- Holds the upper end of a cable loop that flexes beside a robot's elbow, and offers the gripper's air coupling and electric socket.
- Datum: the loop's gland, u up, v toward the gear case, mm.
- Gland: snaps into a 64 hole in 4 mm sheet, flange 72.
- Gear case: flat face in the plate's plane, with M6 threads at (-20, 98) and (35, 113). The face ends about 88 from the gland.
- On the same face a motor flange, 130 square and turned by 45°, has its centre at (-80, 165).
- Coupling and socket: each screws into the sheet by M16 x 1.5 and has a hexagon 20 across flats.
- The loop pulls with up to 100 N, square to the plate.
- Coolant mist. 400 pieces a year.

Everything lies in one plane, so this is a flat plate of 4 mm S235: laser-cut, tapped for the two outlets, tumbled and painted.

The arm from the gear case to the gland is about 85 mm wide. With 100 N at 88 mm it carries some 40 MPa at the edge of the case. Its lower edge slants, so that the plate passes the motor's flange with about 10 mm to spare. Round the gland at least 10 mm of metal is left.

The outlets sit on a tongue below the gland, at 72 and 102 mm from its centre line. There they stand clear of the gland's flange, and 30 mm between them leaves room for a spanner on hexagons 23 mm across their corners. Four millimetres of sheet give their M16 x 1.5 threads more than two turns.

The part in CadQuery (millimetres):

```python
"""Cable bracket."""

import cadquery as cq

CLEAR = {4: 4.5, 5: 5.5, 6: 6.6, 8: 9, 10: 11, 12: 13.5, 16: 17.5, 20: 22}

BRACKET_THICK = 4
BRACKET_SCREWS = [(-20, 98), (35, 113)]
BRACKET_OUTLETS = [(-72, -23), (-102, -23)]
# (u, v, corner radius) points
BRACKET_OUTLINE = [(-120, -42, 16), (44, -42, 42), (50, 128, 10), (-30, 110, 8), (-48, 20, 12), (-120, -4, 16)]
ARM_GLAND_D = 64

part = cq.Workplane("XY").polyline([(u, v) for u, v, _ in BRACKET_OUTLINE]).close().extrude(BRACKET_THICK)
for u, v, r in BRACKET_OUTLINE:
    corner = cq.selectors.NearestToPointSelector((u, v, BRACKET_THICK / 2))
    part = part.edges("|Z").edges(corner).fillet(r)

result = (
    part.faces(">Z")
    .workplane(origin=(0, 0, BRACKET_THICK))
    .hole(ARM_GLAND_D)
    .pushPoints(BRACKET_SCREWS)
    .hole(CLEAR[6])
    .pushPoints(BRACKET_OUTLETS)
    .hole(16)
)
```
